A 32 mm drive tube turns at up to 4,000 rpm inside a painting robot's elbow, close to loose motor leads, and this fixed piece must keep them off it all the way from a mounting plate to a reducer 190 mm away. Measured from the tube's axis, a motor's flat side stands 18.85 mm to one side, a cast boss stands 28 mm to the other with leads of up to 7 mm passing between, and the window round the plate's face ends 24 mm above; the tube's ball bearing, 42 mm outside, lies flush in that face, which can be drilled for screws. It carries only the push of the leads, goes on over the free end of the tube, and is needed 200 times a year.

A closed sleeve leaves the leads no way round it. I turn it from thick-walled 6061 tube, to 34 mm inside and 38 outside. That gives 1 mm of clearance to the drive tube and leaves the leads 9 mm to the boss. It is 188 mm long and stops 2 mm short of the reducer's turning input.

On the motor's side the round sleeve would touch, as its radius is 19 mm. A flat milled at 18 mm from the axis gives 0.85 mm of clearance and leaves a wall of 1 mm there.

The foot is a flange, 58 mm across and 5 mm thick, with three M3 screws on the sides that stay round. Its top is cut flat at 20 mm, 4 mm inside the window.

A recess 43 mm wide and 1 mm deep in the foot keeps it off the bearing. The outer mouth is chamfered for the leads' sake.

The model, in CadQuery:

```python
"""J4 guard."""

import math
import cadquery as cq

LEAD = 0.5  # lead-in chamfer on bores and spigots
CLEAR = {2: 2.4, 3: 3.4, 4: 4.5, 5: 5.5, 6: 6.6, 8: 9, 10: 11, 12: 13.5}


def polar(r, angle, centre=(0, 0)):
    return centre[0] + r * math.cos(math.radians(angle)), centre[1] + r * math.sin(math.radians(angle))


HD4_SHAFT = (38, 32)  # input: d, length behind the flange
J4_SEAT_X, J4_PLATE_X = 168, -54
TUBE_BEARING = (30, 42, 7)
DRIVE_D = 32
GUARD_D, GUARD_BORE, GUARD_L = DRIVE_D + 6, DRIVE_D + 2, J4_SEAT_X - HD4_SHAFT[1] - J4_PLATE_X - 2  # a fixed sleeve on the plate keeps the leads off the drive tube
GUARD_FLANGE, GUARD_RELIEF = (58, 5), (TUBE_BEARING[1] + 1, 1)  # d, thickness; it stands clear of the bearing
GUARD_FLATS = (18, 20)  # from the axis: toward the motor, and on the flange toward the top of the bulkhead's window
GUARD_SPOTS = [polar(25.5, angle) for angle in (150, 225, 300)]
GUARD_FILLET = 0.8  # between the sleeve and its flange

(beside, above), far = GUARD_FLATS, GUARD_FLANGE[0]
outer, bore = GUARD_D / 2, GUARD_BORE / 2
flange_r, flange_t = GUARD_FLANGE[0] / 2, GUARD_FLANGE[1]
relief_r, relief_t = GUARD_RELIEF[0] / 2, GUARD_RELIEF[1]
bulge = GUARD_FILLET * (1 - math.sqrt(0.5))

# sleeve and flange
guard = (
    cq.Workplane("XZ")
    .moveTo(bore + LEAD, GUARD_L)
    .lineTo(outer - LEAD, GUARD_L)
    .lineTo(outer, GUARD_L - LEAD)
    .lineTo(outer, flange_t + GUARD_FILLET)
    .threePointArc((outer + bulge, flange_t + bulge), (outer + GUARD_FILLET, flange_t))
    .lineTo(flange_r - LEAD, flange_t)
    .lineTo(flange_r, flange_t - LEAD)
    .lineTo(flange_r, 0)
    .lineTo(relief_r, 0)
    .lineTo(relief_r, relief_t)
    .lineTo(bore + LEAD, relief_t)
    .lineTo(bore, relief_t + LEAD)
    .lineTo(bore, GUARD_L - LEAD)
    .close()
    .revolve(360, (0, 0, 0), (0, 1, 0))
)

# flats
guard = guard.intersect(
    cq.Workplane("XY", origin=(-far, -far, 0)).box(far + beside, far + above, GUARD_L, centered=False)
)

# screw holes in the flange
guard = guard.cut(
    cq.Workplane("XY").pushPoints(GUARD_SPOTS).circle(CLEAR[3] / 2).extrude(flange_t)
)

result = guard
```
